A disc clamp has three standing discs screwed to its housing at the rim, and in front of each lies a ring that leaves room for a turning disc. The turning disc is 242 mm in diameter and 0.8 mm thick, and needs 0.1 mm free on each face. The standing discs have flexing straps that reach out to 251.5 mm diameter and must stay free to bend. The housing's bore is 288 mm. M8 screws pinch the rims on a 266 mm circle at 15° steps, except at 75°, 90°, 105° and the three places opposite: 18 screws of about 16 kN each. Their heads bear on the clamp's casing, which lies behind the last rim; when the clamp closes, its oil pushes the casing off the rims with 47.7 kN. Up to 2,040 Nm passes through the joint. It works in gear oil, at 150 rings a year.

The ring makes the room for one turning disc: 0.8 + 2 × 0.1 = 1.0 thick. It is laser-cut from spring steel sheet and ground, which suits 150 thin rings a year without a die.

The bore decides whether the clamp can move. At 254 it passes the turning disc with 6 to spare all round, and stays 1.25 outside the straps, so they bend freely.

The outside is 287, which drops into the 288 bore. The 18 holes are 8.4 and leave 1.8 of metal toward the bore. That is thin, but the screws do not load the hole edges: the pinched faces carry the torque. The screws give 18 × 16 = 288 kN, and the oil inside the casing takes off up to 47.7. The 240 kN left at 133 mm radius needs a friction coefficient of 0.064 for 2,040 Nm; oiled steel gives about 0.08.

CAD program (build123d, mm):

```python
"""Fixed spacer."""

from math import cos, radians, sin
from build123d import *

PZ = (0, 0, 1)
STANDING = (Align.CENTER, Align.CENTER, Align.MIN)


def circle_of(count, diameter, z, start=0.0):
    """Evenly spaced places on a bolt circle about Z."""
    angles = [radians(start + 360 * k / count) for k in range(count)]
    return [(diameter / 2 * cos(a), diameter / 2 * sin(a), z) for a in angles]


DISC_T = 0.8
DISC_GAP = 0.1
SPACER_T = DISC_T + 2 * DISC_GAP
FIXED_DISC_D = 287
DISC_HOLE = 8.4
FIXED_SPACER_BORE = 254
CASING_BACK = 124.5
CASING_PCD = 266  # the casing's screws pinch the fixed discs' rims, which carry the clamp's torque by friction
CASING_SCREWS = [p for k, p in enumerate(circle_of(24, CASING_PCD, CASING_BACK)) if k % 12 not in (5, 6, 7)]  # none at 75, 90 and 105 degrees or opposite


def on_level(places, z):
    return [(x, y, z) for x, y, _ in places]


def towards(place, way, depth=0.0):
    """A place whose Z points along way, depth further on."""
    return Plane(Vector(place) + Vector(way) * depth, z_dir=way).location


def holes(places, way, *steps):
    """Holes from places along way; each step is (diameter, depth)."""
    with Locations(*[towards(p, way) for p in places]):
        for d, depth in steps:
            Cylinder(d / 2, depth, align=STANDING, mode=Mode.SUBTRACT)


bore = FIXED_SPACER_BORE
outside = FIXED_DISC_D
thickness = SPACER_T
places = CASING_SCREWS
hole = DISC_HOLE

with BuildPart() as ring:
    with BuildSketch():
        Circle(outside / 2)
        Circle(bore / 2, mode=Mode.SUBTRACT)
    extrude(amount=thickness)
    if places:
        holes(on_level(places, 0), PZ, (hole, thickness))

result = ring.part
```
